Each side door of our balance is a pane of 3 mm glass, 182 x 255 mm, that slides rearward on its lower edge. I need the piece it runs on, one on the left and one on the right. Opening a door may take 3 N at most.

Datum: the middle plane of the glass, and the surface of the ABS deck. A rebate in the deck's edge takes the piece. It is 160.2 mm long and its floor is 5.6 mm below the deck. Its inner wall is 3.4 mm from the middle plane, and its outer side is open, with the deck's own side face 3.2 mm from that plane at the top. Behind the rebate the deck carries on with a groove 3.5 mm wide and 4 mm deep, and the glass must pass into it without a step. A corner post stands over the front end, so nothing may rise above the deck.

Spilled water and ethanol will reach it. Quantity: 6,000 a year.

A straight groove has the same section all along, so the track is extruded in ABS and sawn to 160 mm. ABS also bonds well to the ABS deck.

The section is a U. Its slot is 3.5 mm wide, which gives the glass 0.25 mm on each side and matches the groove behind. The floor is 1.6 mm thick. In a rebate 5.6 mm deep this puts the running surface 4 mm below the deck, level with that groove, and the tops of the walls flush with the deck.

Both walls are also 1.6 mm, an even thickness that suits extrusion. The track is then 6.7 mm wide, and its outer wall completes the side of the deck. The section is symmetrical, so one piece serves left and right.

The door weighs 0.35 kg. With friction of about 0.4 it starts at 0.35 x 9.81 x 0.4 = 1.4 N, under half the limit; this is still to be tested. The upper edges of both walls are rounded to 0.5 mm.

CAD program (CadQuery, mm):

```python
"""Door track.

X runs across from the middle plane of the glass, Y up from the running surface, 4 mm below the deck, and Z along the track.
"""

import cadquery as cq

DECK_Z = 84
GLASS = 3
GLASS_PLAY = 0.25
DOOR_Z = 80
TRACK_L, TRACK_WALL = 160, 1.6


def track():
    inner, outer = GLASS / 2 + GLASS_PLAY, GLASS / 2 + GLASS_PLAY + TRACK_WALL
    top = DECK_Z - DOOR_Z
    return (
        cq.Workplane("XY")
        .polyline([
            (-outer, -TRACK_WALL), (outer, -TRACK_WALL), (outer, top), (inner, top),
            (inner, 0), (-inner, 0), (-inner, top), (-outer, top),
        ])
        .close()
        .extrude(TRACK_L)
        .edges("|Z").edges(">Y")
        .fillet(0.5)
    )


result = track()
```
